- Holds the cables that come up through a welding robot's turret and leave at its side. It turns with the turret.
- Datum: the waist axis at the deck; x back, y to the side, z up.
- Mounting pad: upright face at y 158, four M6 threads 52 × 22 mm apart, centred at x 0, z -40.
- Harness, in 18 mm P-clips with M6 screws: at (0, 70) and (-76, 130), z about 68.
- Weld lead, in 20 mm clips with M5 screws: at (36, 72, 68) and (-44, 176, 24).
- Wire conduit, in an 8 mm clip with an M5 screw: at (10, 170, 0).
- Cable weight and whip: allow 50 N at any clip.
- The arm swings overhead; stay below z 100.
- Spatter falls on it. Build rate: 400 a year.

Three clips lie flat above the deck and two stand on the turret's side. One sheet with a single 90° bend gives both faces.

- **Process:** laser-cut S235, edges rounded while it is flat, bent once, tapped and painted. It needs no tooling.
- **Thickness:** 6 mm, so the clips screw straight into the sheet with a full diameter of thread. No nuts are needed where a spanner can't reach.
- **Height:** the top is 56 mm above the deck, which brings the cables to their level and stays well below the arm.
- **Outline:** 76 mm wide at the pad, widening to 134 mm at the bend so that it reaches the forward clips. The top leaf runs about 110 mm inward.
- **Load:** 50 N at 100 mm is 5 N m. On 76 × 6 mm that is 11 MPa.
- **Corners:** rounded by 6 mm, since cables hang past them.
- **Edges:** rounded by 1 mm all round the outline, on both faces. The weld lead, clipped at x 36, runs along the edge at x 38 and would chafe on a square one. The holes keep their square edges: rounding both ends would take 2 mm of the clips' 6 mm of thread.

CAD program (FreeCAD, mm):

```python
"""Harness shelf.

The origin is the middle of the four pad screws, on the face that meets the pad: x forward, y up, z out to the side.
Heights in the constants count from the robot's foot, 228 mm below the deck.
"""

import math
import FreeCAD as App
import Part
from FreeCAD import Vector

X, Y, Z = Vector(1, 0, 0), Vector(0, 1, 0), Vector(0, 0, 1)
FAR = App.Rotation(-X, Z, Y, "XYZ")


def corners(w, h):
    return [(w / 2, h / 2), (-w / 2, h / 2), (-w / 2, -h / 2), (w / 2, -h / 2)]


CLEARANCE = {2.5: 2.9, 3: 3.4, 4: 4.5, 5: 5.5, 6: 6.6, 8: 9, 10: 11}
BEND_RATIO, BEND_K = 1.25, 0.43  # inner radius of sheet bends in thicknesses; neutral layer
# rubber-lined P-clips: thread, distance of the screw from the clip's middle
MAIN_CLIP = (6, 17)
WELD_CLIP = (5, 17)  # grips the sleeved weld cable; long legs let the screw's head pass the loop
DECK_CLIP = (5, 12.5)
SIDE_PAD = 158
SIDE_HOLES, SIDE_PAD_Z = corners(52, 22), 188
SHELF_FACE = App.Placement(Vector(0, SIDE_PAD, SIDE_PAD_Z), FAR)
SHELF_GRIP = 6
HARNESS_SHELF = 284
TURRET_CLIPS = [App.Placement(Vector(0, 70, HARNESS_SHELF), App.Rotation(Z, 190)),
                App.Placement(Vector(-76, 130, HARNESS_SHELF), App.Rotation(Z, -100))]
SHELF_CONDUIT_CLIP, SHELF_WELD_CLIP = (App.Placement(Vector(x, SIDE_PAD + SHELF_GRIP, z), FAR * App.Rotation(Z, -90))
                                       for x, z in ((10, 228), (-44, 252)))
WAIST_WELD_CLIP = App.Placement(Vector(36, 72, HARNESS_SHELF), App.Rotation(Z, 172))


def allowance(t, angle):
    """The length of flat sheet that goes into a bend."""
    return math.radians(abs(angle)) * (BEND_RATIO + BEND_K) * t


def setback(t, angle, outside):
    """From a bend line in the flat to the corner in which the outer or the inner faces would meet."""
    return (BEND_RATIO + outside) * t * math.tan(math.radians(abs(angle)) / 2) - allowance(t, angle) / 2


def plate(points, thickness):
    """A sheet with the given outline, extruded by the vector thickness."""
    return Part.Face(Part.makePolygon(points + points[:1])).extrude(thickness)


def clip_screw(clip, size):
    """The tapped hole for a clip's screw, through the shelf."""
    m, screw = size
    place = SHELF_FACE.inverse() * clip * App.Placement(Vector(screw, 0, 0), App.Rotation())
    drill = Part.makeCylinder(m / 2, SHELF_GRIP + 1, Vector(0, 0, -SHELF_GRIP - 0.5))
    return drill.transformed(place.toMatrix())


SHELF_RISE = HARNESS_SHELF - SIDE_PAD_Z
SHELF_LINE = SHELF_RISE - setback(SHELF_GRIP, 90, True)
SHELF_FEATURES = [clip_screw(clip, MAIN_CLIP) for clip in TURRET_CLIPS]
SHELF_FEATURES += [clip_screw(*clip) for clip in
                   ((SHELF_CONDUIT_CLIP, DECK_CLIP), (SHELF_WELD_CLIP, WELD_CLIP), (WAIST_WELD_CLIP, WELD_CLIP))]


def folded_shelf():
    """The sheet on z = 0, its upper part bent down by 90 degrees."""
    t = SHELF_GRIP
    half = allowance(t, 90) / 2
    radius = BEND_RATIO * t
    start = SHELF_LINE - half
    inside = start + radius

    def leaf_z(beyond):
        """Height in z of what lies beyond the bend line in the flat."""
        return -radius - (beyond - half)

    fixed = plate([Vector(-38, -22, 0), Vector(38, -22, 0), Vector(96, 55, 0),
                   Vector(96, start, 0), Vector(-38, start, 0)], Vector(0, 0, t))
    leaf = plate([Vector(-38, inside, -radius), Vector(96, inside, -radius), Vector(96, inside, leaf_z(66)),
                  Vector(40, inside, leaf_z(106)), Vector(-38, inside, leaf_z(92))], Vector(0, t, 0))
    section = Part.Face(Part.makePolygon([Vector(-38, start, 0), Vector(96, start, 0), Vector(96, start, t),
                                          Vector(-38, start, t), Vector(-38, start, 0)]))
    bend = section.revolve(Vector(0, start, -radius), -X, 90)
    sheet = fixed.fuse([bend, leaf]).removeSplitter()
    # the six corners of the outline
    return sheet.makeFillet(6, [e for e in sheet.Edges
                                if isinstance(e.Curve, (Part.Line, Part.LineSegment)) and abs(e.Length - t) < 1e-4])


def make_harness_shelf():
    shelf = folded_shelf()
    # for the cables' sake; from the lowest edge of each face the rounding runs on round the whole outline, and leaves out the holes
    shelf = shelf.makeFillet(1, [e for e in shelf.Edges if e.CenterOfMass.y < -21.99 and e.Length > 10])
    holes = [Part.makeCylinder(CLEARANCE[6] / 2, SHELF_GRIP + 2, Vector(x, y, -1)) for x, y in SIDE_HOLES]
    return shelf.cut(holes + SHELF_FEATURES)


result = make_harness_shelf()
Part.show(result)
```
